In a snap-together toy shooter, this plate joins the stock to a grip that slopes 60 degrees below it. Take the centre of the stock's last four holes as datum, x forward and y up: those holes form a 12.7 mm square, level with the stock. The grip's four holes form an equal square centred at x 19.7, y −34.1 mm and turned to the grip's slope. Two plates lie back to back between side beams whose inner faces are 12.95 mm apart. Snap pins hold them; each needs a 4.2 mm hole through 6.1 mm, with a seat 5.0 mm wide and 1.0 mm deep at both faces. When a child pulls the pump, each plate carries 34 N and 1,250 N mm about the datum. The yearly need is 200,000.

Both hole squares fit one pattern: two rows of holes that bend about a shared inner corner hole. Each arm has three holes along each row, with centre holes between, so the plate stays on the grid in both directions. The outer rim goes round the bend as an arc of 18.9 mm radius about the corner hole, without a sharp corner to knock. The stress rises elsewhere: at the inner corner of the bend, which is drawn sharp, and at the V notches, 0.8 mm deep, in the rim. Before the mould is cut, the inner corner needs a radius of 1 mm, and the roots of the notches, still sharp in the model, one of 0.2 mm.

The arms are 25.1 mm wide and the plate 6.1 mm thick, so two fit in the gap with play. ABS is enough: at 1,250 N mm the rims see about 4 MPa, for the web and the ribs share the load. A notch with a root of 0.2 mm raises that about fivefold, to 20 MPa, which is half the yield stress of ABS.

The plate is cored from both faces to a 1.7 mm web, with 1.2 mm ribs from hole to hole. The mould parts through the web and has no slides. Straight walls would scrape along the steel as the plate comes out, so the rim has 1 degree of draft, and the pockets and notches have it too, narrowing inward from each face. Over a pocket's depth of 2.2 mm that takes 0.04 mm a side, so a rib is just under 1.3 mm thick at its foot. Only the holes and their seats stay straight, for the pins need an even fit, and the steel that forms them is short. Both faces are alike, so the same moulding serves left and right.

The model, in build123d:

```python
"""Angle plate. Two rows that bend about the inner corner hole, at the origin. The brief's datum lies at x -6.35, y 19.05."""

from functools import cache
from itertools import combinations
from math import atan2, cos, degrees, radians, sin
from build123d import *

PITCH = 12.7
LAYER = PITCH / 2
GAP = 0.25  # play between two layers
THICK = LAYER - GAP
EDGE = 6.2  # from a hole to the rim
HOLE_D = 4.2
SEAT_D, SEAT_H = 5.0, 1.0  # takes a pin's bead or collar
BOSS_D = 7.1
BEAM_WALL = 1.2  # rim and ribs of a beam
WEB = 1.7
NOTCH = 0.8
DRAFT = 1.0
EYE_D = 1.2  # marks the wedge of the angle plate
RAKE = 60  # of the grip, below the stock


def polar(length, angle):
    return Vector(length * cos(radians(angle)), length * sin(radians(angle)))


def heading(way):
    return degrees(atan2(way.Y, way.X))


def drafted(sketch, start, end, angle=DRAFT):
    """The sketch, drawn at height start, narrowing toward height end."""
    base = Plane((0, 0, start), z_dir=(0, 0, end - start))
    with BuildPart() as body:
        extrude(Pos(0, 0, start) * sketch, abs(end - start), dir=base.z_dir)
        draft([face for face in body.faces() if abs(face.normal_at().Z) < 0.5], base, angle)
    return body.part


def bars(lines, width):
    """A strip of that width along each line."""
    with BuildSketch() as strips:
        add([Pos((a + b) / 2) * Rot(0, 0, heading(b - a)) * Face.make_rect((b - a).length, width) for a, b in lines])
    return strips.sketch


@cache
def pin_hole(seats=(-1, 1)):
    """The room of a hole through one layer, centred on z = 0, with a seat at each face."""
    with BuildPart() as room:
        Cylinder(HOLE_D / 2, LAYER + 1)
        with Locations(*[(0, 0, side * THICK / 2) for side in seats]):
            Cylinder(SEAT_D / 2, 2 * SEAT_H)
    return room.part


def ribbed_beam(outline, holes, centres, notches):
    """A beam cored from both faces. Ribs join neighbouring holes, and run diagonally to centre holes and notches."""
    nodes = [*centres, *(notch.position for notch in notches)]
    ribs = [(a, b) for a, b in combinations(holes, 2) if (a - b).length < 1.01 * PITCH]
    ribs += [(a, b) for a in holes for b in nodes if (a - b).length < 0.72 * PITCH]
    with BuildSketch() as pockets:
        add(outline)
        offset(amount=-BEAM_WALL, kind=Kind.INTERSECTION)
        add(bars(ribs, BEAM_WALL), mode=Mode.SUBTRACT)
        with Locations(*holes, *centres):
            Circle(BOSS_D / 2, mode=Mode.SUBTRACT)
        with Locations(*notches):
            Circle(NOTCH + BEAM_WALL, mode=Mode.SUBTRACT)
    cores = [face for face in pockets.faces() if face.area > 2.5]
    with BuildSketch() as nicks:
        with Locations(*notches):
            RegularPolygon(NOTCH, 4)
    with BuildPart() as beam:
        add([drafted(outline, 0, side * THICK / 2) for side in (-1, 1)])
        # notches and pockets narrow inward from each face, so that both halves of the mould draw off
        add([drafted(nick, 0, side * THICK / 2, -DRAFT) for nick in nicks.faces() for side in (-1, 1)], mode=Mode.SUBTRACT)
        add([drafted(face, side * THICK / 2, side * WEB / 2) for face in cores for side in (-1, 1)], mode=Mode.SUBTRACT)
        with Locations(*holes, *centres):
            add(pin_hole(), mode=Mode.SUBTRACT)
    return beam.part


def notches_along(path):
    """A notch between each two holes, in the rim to the right of the path."""
    return [Pos((a + b) / 2 + polar(EDGE, heading(b - a) - 90)) * Rot(0, 0, heading(b - a)) for a, b in zip(path, path[1:])]


def row(count, start=Vector(), angle=0):
    return [start + polar(k * PITCH, angle) for k in range(count)]


inner = row(3, angle=90)[::-1] + row(3, angle=RAKE - 90)[1:]
upper, lower = row(3, polar(PITCH, 180), 90)[::-1], row(3, polar(PITCH, 180 + RAKE), RAKE - 90)
centres = row(2, Vector(-LAYER, LAYER), 90) + row(2, lower[0] / 2 + polar(LAYER, RAKE - 90), RAKE - 90)
eye = polar(0.6 * PITCH, 180 + RAKE / 2)
with BuildSketch() as outline:
    with BuildLine():
        Polyline(lower[0], lower[2], inner[4], inner[2], inner[0], upper[0], upper[2])
        RadiusArc(upper[2], lower[0], -PITCH)
    make_face()
    offset(amount=EDGE)
notches = notches_along(lower + inner[::-1] + upper) + [Pos(polar(PITCH + EDGE, heading(eye))) * Rot(0, 0, heading(eye))]
with BuildPart() as plate:
    add(ribbed_beam(outline.sketch, inner + upper + lower, centres, notches))
    with Locations(eye):
        Cylinder(EYE_D / 2, LAYER, mode=Mode.SUBTRACT)

result = plate.part
```
